A sorting stand is docked to the front of a machine, and two links keep it from drifting away. Please design the link.

Take the front edge of the machine's table as y = 0, with y toward the machine. The stand's top plate ends at y = -30 and lies level with the table. There is an M6 thread in the stand at y = -50 and one in the table at y = 22.

Stand and machine each rest on their own feet, so the link carries no weight, only the pulls and knocks of daily use. The stand is taken off now and then to move the machine, with a hex key and nothing else. Hands pass over this spot, and the link isn't painted. Two for each machine, 120 a year.

Both tops are level, so a flat strap across the 30 mm gap is enough: laser-cut, with no bend. Stainless steel needs no paint, which would chip under the screw heads at each move.

The strap is 96 mm long, 28 wide and 3 thick. Beside a hole, 21.4 x 3 = 64 mm² is left, so even 1,000 N gives only 16 MPa. Each hole has 12 mm of metal beyond its centre.

The two holes are 72 mm apart and 6.6 mm wide. With M6 screws, their play takes up only 0.6 mm either way across the gap, so the stand must be nudged to within that before the screws go in. The corners are rounded to 5 mm for the hands that pass. Laser cutting alone would leave the upper edges square and sharp under those hands, so they are broken by 0.5 mm all round after it.

The model, in CadQuery:

```python
"""Dock strap."""

import cadquery as cq

CLEARANCE = {6: 6.6}  # ISO 273, medium

TABLE_TOP = 865
GRIP = 3
DOCK_BOLTS = [(0, y) for y in (-50, 22)]

strap = (
    cq.Workplane("XY", origin=(0, -14, TABLE_TOP))
    .rect(28, 96)
    .extrude(GRIP)
    .edges("|Z")
    .fillet(5)
    .faces(">Z")
    .edges()
    .chamfer(0.5)  # hands pass over the upper edges
    .faces(">Z")
    .workplane(origin=(0, 0, 0))
    .pushPoints(DOCK_BOLTS)
    .hole(CLEARANCE[6])
)

result = strap
```
